Design the upper shell of a drone's left rear arm, which folds 121° forward by hand. Datum: pivot axis; x to the rotor at 88.5 mm, z up, z = 0 the joint with the lower cover.

- Pivot: post 3.8 to 3.95 across; body ribs bear at z = 4.8. Open, the neck stops against the body at y = 5.3.
- Catch: a sprung nose, 6.2 from the axis, z = 5 to 7, at 146.5° from +x when open. Lift it 0.6 to fold.
- Motor seat: collar 13.8 across through your roof; sleeve 11.8 across, x = 66 to 77. The motor reaches back to x = 56 and needs air.
- Cover: 1.4 mm screws from below at x = 38.5, 48 and 100.7. At the first two the cover has cups for your bosses, 3.35 across and 0.55 deep; at the third the motor seat's flange lies between, z = 0 to 1.2.
- Leads up to 1 mm thick, with a plug 11 mm wide already fitted, leave upward beside the post.

Rotor: 0.96 N up, 0.021 N m. The blades sweep down to z = 9, and within 30 mm of the pivot the body's edge passes over the arm at z = 7.1: stay below both. Dry use. 100,000 a year.

The rotor bends the arm with 0.96 x 88.5 = 85 N mm at the pivot. A closed box of two shells carries that easily, so I mould this half in ABS with 1.1 mm walls. It is open below and needs no side core.

The eye has a radius of 6 mm and clears the catch's nose at 6.2. A lobe on it reaches 6.8 mm and stands up to z = 7, where the nose is. With the arm open it lies about 15° past the nose, so the catch keeps the neck at its stop. Its flanks slope at 35°, so a hand can push it over.

The plug is too big for any hole beside the post. A curved slot 1.5 mm wide lets the leads rise, and a slit 1.3 to 1.4 mm wide opens it to the rim, so they are laid in from the side.

A rib bears on the motor seat's sleeve. Four slots in the roof let air in. Three open at least partly onto the bare motor behind the sleeve; the fourth lies over the sleeve, and its air has to creep back along it. Three bosses take the cover's screws.

CAD program (CadQuery, mm):

```python
"""Rear arm left."""

import math
import cadquery as cq

DRAFT = math.tan(math.radians(1.5))
RIB_DRAFT = math.tan(math.radians(0.7))
PILOT = 1.1  # for 1.4 mm thread-forming screws
FLANK = 35
CREST = 0.25
ARM_DETENT = dict(nose=6.2, lift=0.6, length=10.8)
ARM_WALL = 1.1
EYE_R, POST_D, SHOULDER_D = 6, 4, 6
NECK_HALF, NECK_DEPTH = 5.3, 3.6
SHELF_PLAY = 0.2
LEAD_R, LEAD_ARC = 3.95, 32  # the leads circle the post at this radius, and rise within this angle to each side
# rows: x, y from, y to, top, edge radius, skew, rake
ARM = dict(angle=33.5, length=88.5, neck_top=4.8, neck=25, leads=-152, screws=(38.5, 48),
           rows=[(18, -6, 10, 6.5, 2, 20, 20), (28.5, -6.4, 9.5, 6.5, 2, 8, 4), (37, -7, 8.7, 6.5, 2.1, 0, 0)])
# x from the rotor, half width, top, edge radius, rake
POD = [(-34, 7.4, 6.5, 2.2, 0), (-22, 7.7, 7.1, 2.6, 0), (-12, 9, 7.2, 3, 0), (-6, 10.4, 7.3, 3.5, 0), (0, 11.2, 7.3, 3.7, 0),
       (5, 10.5, 7.1, 3.6, 0), (9, 7.9, 6.5, 3.1, -1), (12, 5.7, 5.9, 2.4, -3), (15.8, 4.2, 5.3, 1.9, -6)]
POD_SCREW_X = 12.2
VENTS = [(-24.2, 2.7, 4), (-19, 2.7, 4), (-21, 0, 6), (-24.5, -2.7, 6)]  # x, y toward the side to which the arm folds (-y), length
MOTOR_X = -12.4
SLEEVE_D, SLEEVE_L = 11.8, 10
SEAT_FLANGE = 1.2
COLLAR_D = 14


def turn_z(angle):
    return cq.Location((0, 0, 0), (0, 0, 1), angle)


def outline(corners, inset=0.0):
    """A closed wire through corners (x, y) or (x, y, radius), anticlockwise, moved in by inset."""
    spots, runs = [cq.Vector(*c[:2]) for c in corners], []
    for k, corner in enumerate(corners):
        a = (spots[k] - spots[k - 1]).normalized()
        b = (spots[(k + 1) % len(spots)] - spots[k]).normalized()
        tip = spots[k] + cq.Vector(-a.y - b.y, a.x + b.x) * (inset / (1 + a.dot(b)))
        if len(corner) < 3:
            runs.append([tip])
            continue
        radius, turn = corner[2], a.getAngle(b)
        leg = radius * math.tan(turn / 2)
        middle = tip + (b - a).normalized() * (radius * (1 / math.cos(turn / 2) - 1))
        runs.append([tip - a * leg, middle, tip + b * leg])
    edges = []
    for run, following in zip(runs, runs[1:] + runs[:1]):
        if len(run) == 3:
            edges.append(cq.Edge.makeThreePointArc(*run))
        edges.append(cq.Edge.makeLine(run[-1], following[0]))
    return cq.Wire.assembleEdges(edges)


def oblong(x0, x1, y0, y1):
    return [(x0, y0), (x1, y0), (x1, y1), (x0, y1)]


def stack(corners, *levels):
    """A solid through levels (z, inset) of one outline."""
    return cq.Solid.makeLoft([outline(corners, inset).moved(cq.Location((0, 0, z))) for z, inset in levels], True)


def rib(corners, tip, root, draft=RIB_DRAFT):
    """A drafted prism that has the outline at the height tip and grows toward the height root."""
    return stack(corners, *sorted([(tip, 0), (root, -draft * abs(root - tip))]))


def peg(x, y, d, tip, root, draft=RIB_DRAFT):
    """A drafted boss, or a core pin, d across at the height tip."""
    height = abs(root - tip)
    return cq.Solid.makeCone(d / 2, d / 2 + draft * height, height, cq.Vector(x, y, tip), cq.Vector(0, 0, math.copysign(1, root - tip)))


def pilot(x, mouth, floor):
    """A pilot hole for a thread-forming screw, with a lead-in at its mouth."""
    r = PILOT / 2
    side = [(0, mouth - 0.5), (r + 0.2, mouth - 0.5), (r + 0.2, mouth), (r + 0.025, mouth + 0.3),
            (r + 0.025 - RIB_DRAFT * (floor - mouth), floor), (0, floor)]
    return cq.Workplane("XZ").polyline(side).close().revolve(360, (0, 0, 0), (0, 1, 0)).translate((x, 0, 0))


def tooth_half(depth):
    """Half the width of a detent's lobe or nose, so far behind its tip."""
    return CREST + depth / math.tan(math.radians(FLANK))


def lobe_tip(detent):
    return detent["nose"] + detent["lift"]


def lobe_turn(detent):
    """The angle between a lobe and its nose when the nose's corner touches the lobe's flank."""
    slope = math.radians(FLANK)
    flank = lobe_tip(detent) * math.cos(slope) + CREST * math.sin(slope) + 0.02
    return math.degrees(slope - math.acos(flank / detent["nose"]) + CREST / detent["nose"])


def eased(rows, count):
    """Rows at even steps, on curves that pass through the given ones and never overshoot them."""
    steps = [math.hypot(b[0] - a[0], max(abs(b[1] - a[1]), abs(b[2] - a[2]))) for a, b in zip(rows, rows[1:])]
    rates = [[(v - u) / h for u, v in zip(a, b)] for a, b, h in zip(rows, rows[1:], steps)]
    slopes = [rates[0], *([2 * p * q / (p + q) if p * q > 0 else 0 for p, q in zip(a, b)] for a, b in zip(rates, rates[1:])), rates[-1]]
    starts, out = [0], []
    for step in steps:
        starts.append(starts[-1] + step)
    for i in range(count):
        run = starts[-1] * i / (count - 1)
        k = min(sum(start <= run for start in starts), len(steps)) - 1
        t, h = (run - starts[k]) / steps[k], steps[k]
        out.append([(1 + 2 * t) * (1 - t) ** 2 * a + t * (1 - t) ** 2 * h * p + t * t * (3 - 2 * t) * b + t * t * (t - 1) * h * q
                    for a, b, p, q in zip(rows[k], rows[k + 1], slopes[k], slopes[k + 1])])
    return out


def arm_body(wall=0.0):
    """The upper half of the arm: eye, neck, beam and pod."""
    rows = eased([*ARM["rows"], *((ARM["length"] + x, -half, half, top, radius, 0, rake) for x, half, top, radius, rake in POD)], 28)
    upright = cq.Location(cq.Plane.named("YZ"))
    sections = []
    for k, (x, y0, y1, top, radius, skew, rake) in enumerate(rows):
        before, after = rows[max(k - 1, 0)], rows[min(k + 1, len(rows) - 1)]
        steep = math.hypot(1, (after[2] - before[2]) / (after[0] - before[0]))
        shift = wall * 1.1 * (max(1 - k / 4, 0) - max(1 - (len(rows) - 1 - k) / 4, 0))
        y0 = (y0 + wall * steep) / math.cos(math.radians(skew))
        y1 = (y1 - wall * steep) / math.cos(math.radians(skew))
        high, lean = (top - wall) / math.cos(math.radians(rake)), 0.06 * steep
        corners = [(y0 - lean * wall, -wall), (y1 + lean * wall, -wall), (y1 - lean * high, high, radius - wall), (y0 + lean * high, high, radius - wall)]
        place = cq.Location((x + shift, 0, 0)) * turn_z(skew) * cq.Location((0, 0, 0), (0, 1, 0), rake)
        sections.append(outline(corners).moved(place * upright))
    high = ARM["neck_top"] - wall
    neck = stack(oblong(0, ARM["neck"], -NECK_HALF, NECK_HALF),
                 (-wall, wall * (1 - DRAFT)), (high - 0.6 + wall / 4, wall + high * DRAFT), (high, wall * 0.75 + 0.7))
    eye = peg(0, 0, 2 * (EYE_R - wall - high * DRAFT), high, -wall, DRAFT)
    return cq.Workplane(obj=cq.Solid.makeLoft(sections)).union(neck).union(eye)


def arm_screws():
    """Each screw of the arm: x, and the height of the face that it clamps to."""
    return [*((x, 0) for x in ARM["screws"]), (ARM["length"] + POD_SCREW_X, SEAT_FLANGE)]


def lead_slot():
    """The leads rise out of the eye through this."""
    def spot(r, angle):
        turn = math.radians(ARM["leads"] + angle)
        return r * math.cos(turn), r * math.sin(turn)

    inner, outer = LEAD_R - 1.5 / 2, LEAD_R + 1.5 / 2
    return (
        cq.Workplane("XY", origin=(0, 0, 2))
        .moveTo(*spot(outer, -LEAD_ARC))
        .threePointArc(spot(outer, 0), spot(outer, LEAD_ARC))
        .tangentArcPoint(spot(inner, LEAD_ARC), relative=False)
        .threePointArc(spot(inner, 0), spot(inner, -LEAD_ARC))
        .tangentArcPoint(spot(outer, -LEAD_ARC), relative=False)
        .close()
        .extrude(6)
    )


def lead_gate():
    """A slit from that slot out to the seam: the leads are laid in through it with their plug on."""
    return rib(oblong(LEAD_R, EYE_R + 1, -0.6, 0.6), 9, -1).moved(turn_z(ARM["leads"] - (LEAD_ARC - 6)))


def arm_lobe():
    """It lies just past the catch's nose when the arm is open."""
    tip, shoulder, foot = lobe_tip(ARM_DETENT), EYE_R - 0.3, LEAD_R + 0.9
    half = tooth_half(tip - shoulder)
    corners = [(foot, -half), (shoulder, -half), (tip, -CREST), (tip, CREST), (shoulder, half), (foot, half)]
    lobe = rib(corners, ARM_DETENT["length"] - NECK_DEPTH - SHELF_PLAY, 0, math.tan(math.radians(0.55)))
    return lobe.moved(turn_z(180 - ARM["angle"] + lobe_turn(ARM_DETENT)))


def arm_shell():
    rotor, sleeve = ARM["length"], ARM["length"] + MOTOR_X - SLEEVE_L / 2

    inside = cq.Workplane(obj=peg(0, 0, SHOULDER_D + 0.1, 0, 9))
    for x, z in arm_screws():
        inside = inside.union(peg(x, 0, 3.1, z - 0.6 * (z == 0), 9))
    inside = inside.union(peg(rotor, 0, COLLAR_D + 2.2, 2.8, 9, DRAFT))
    for x in (sum(ARM["screws"]) / 2, rotor - 35):
        inside = inside.union(rib(oblong(x - 0.5, x + 0.5, -9, 9), 3, 9))
    inside = inside.union(rib(oblong(sleeve + 3, sleeve + 4, -3, 3), 3.5, 9))  # saddle on the motor's sleeve
    inside = inside.cut(cq.Workplane("YZ", origin=(sleeve - 6, 0, 0)).circle(SLEEVE_D / 2).extrude(12))
    inside = inside.intersect(arm_body(ARM_WALL / 2))

    shell = (
        arm_body()
        .union(arm_lobe())
        .cut(arm_body(ARM_WALL))
        .union(inside)
        .cut(peg(0, 0, POST_D + 0.04, -1, 9))
        .cut(peg(rotor, 0, COLLAR_D - 0.15, 9, 1, DRAFT))
        .cut(lead_slot())
        .cut(lead_gate())
    )
    for x, z in arm_screws():
        shell = shell.cut(pilot(x, z - 0.55 * (z == 0), 5 - 0.2 * (z > 0)))
    for x, y, length in VENTS:
        shell = shell.cut(cq.Workplane("XY", origin=(rotor + x, -y, 4.2)).slot2D(length, 1.1).extrude(5))
    return shell


result = arm_shell()
```
